Three leads of up to 5.2 mm rise out of a turning tube in the middle of a round circuit board, then bend over to their sockets. A part above the board has to hold them in the centre, off the tube's edge, and give the harness something to be tied to. The tube's bore is 17.4 mm, and a plastic bush with a rounded lip, 17 mm in bore, covers its edge.

Two M4 standoffs, 7 mm across flats, carry the part 25 mm above the board. They stand 59 mm from the tube's axis, at 90° and at −30°. A motor plug 30 mm high stands 38 mm from the axis at 180° and must come out without removing anything. The space is closed and dry, and the load is only the pull of the leads as the joint turns. 300 a year are wanted.

The part needs a ring in the middle and a path to two standoffs, and nothing on the plug's side, since the plug is taller than the standoffs. So it becomes a flat plate with two arms 120° apart, open toward 180°.

The central hole is 20 mm and takes a standard grommet with a 17 mm bore. That is 0.2 mm a side narrower than the tube's 17.4 mm, so a taut lead touches rubber and stays off the tube's edge. A slack one can still bow out below the grommet, and then it rubs on the bush's rounded lip. Round the hole a 6 mm ring remains.

Each arm is 9.6 mm wide, enough to cover the standoff's 7 mm hexagon, and ends in a 4.5 mm hole. Partway along it an 8 × 3.5 mm slot takes a cable tie and leaves 3 mm of metal on each side. The inner corners are rounded to 4 mm.

The load is small, so 1.52 mm of 5052 sheet will do. It is laser cut flat, then tumbled, because cables rub against its edges.

CAD program (CadQuery, mm):

```python
"""Big cable plate."""

import math
import cadquery as cq

CLEAR = {3: 3.4, 4: 4.5, 5: 5.5, 6: 6.6, 8: 9, 10: 11, 12: 13.5, 16: 17.5}
m, circle = 4, 118
tie_hole = 20
CABLE_PLATE_T = 1.52
POST_ANGLE = 90

arms = (POST_ANGLE - 120, POST_ANGLE)

rack = (
    cq.Workplane("XY")
    .transformed(rotate=(0, 0, arms[0]))
    .circle(tie_hole / 2 + 1.5 * m)
    .extrude(CABLE_PLATE_T)
)
for angle in arms:
    rack = rack.union(
        cq.Workplane("XY")
        .transformed(rotate=(0, 0, angle))
        .center(circle / 4, 0)
        .slot2D(circle / 2 + 2.4 * m, 2.4 * m)
        .extrude(CABLE_PLATE_T)
    )
rack = (
    rack.edges("|Z")
    .filter(lambda e: math.hypot(e.Center().x, e.Center().y) < circle / 3)
    .fillet(m)
)

holes = (
    cq.Workplane("XY")
    .circle(tie_hole / 2)
    .polarArray(circle / 2, arms[0], 120, 2)
    .circle(CLEAR[m] / 2)
    .polarArray(circle / 3, arms[0], 120, 2)
    .slot2D(2 * m, m - 0.5)
    .extrude(CABLE_PLATE_T)
)

result = rack.cut(holes)
```
